A webcam's bent bracket tilts between a servo on one side and a plain pivot on the other; this bush is the plain pivot. From the outer face of the fixed yoke, z = 0, the bracket's leg stands at z 1 to 3 and has a 6 mm reamed hole. On the same axis the yoke holds an M3 thread, in a press nut on its inner face; the outer face has a 4.2 mm hole there. The leg swings through 90°, now and then, in dry rooms without oil. A side pull at the webcam presses the leg on the bush with 10 N. The servo's side holds the bracket along the axis, and bending leaves the leg's position uncertain by a few tenths. One is needed a year.

Brass runs dry against aluminium and turns easily, and at 10 N on 5.95 × 2 mm the pressure is under 1 MPa. So the bush is turned from C360 bar.

The journal is 5.95 mm across, which gives 0.05 mm of play in the reamed hole: the camera doesn't rattle and the servo doesn't have to fight a tight pivot.

An M3 screw through the 3.1 mm bore clamps the bush hard on the yoke, and the leg turns round it. The bush's end spans the yoke's 4.2 mm hole and bears on the ring round it, out to 5.55 mm across. The clamp must never reach the leg. The journal is therefore 3.8 mm long, and the flange starts 0.8 mm outside the leg, with 1 mm free on the other side. The leg can stand a few tenths off and still swing freely.

The flange is 9 mm across and 1 mm thick, so the leg can't slip off. A 0.2 mm chamfer leads the bush into the hole.

The part in CadQuery (millimetres):

```python
"""Pivot bush."""

import cadquery as cq

BUSH_D = 5.95
BUSH_L = 3.8
BUSH_FLANGE_D = 9
BUSH_FLANGE = 1
BUSH_BORE = 3.1
BUSH_EDGE = 0.2


bush = (
    cq.Workplane("XY")
    .circle(BUSH_D / 2)
    .extrude(BUSH_L)
    .faces("<Z")
    .chamfer(BUSH_EDGE)
    .union(cq.Workplane("XY", origin=(0, 0, BUSH_L)).circle(BUSH_FLANGE_D / 2).extrude(BUSH_FLANGE))
    .cut(cq.Workplane("XY").circle(BUSH_BORE / 2).extrude(BUSH_L + BUSH_FLANGE))
)

result = bush
```
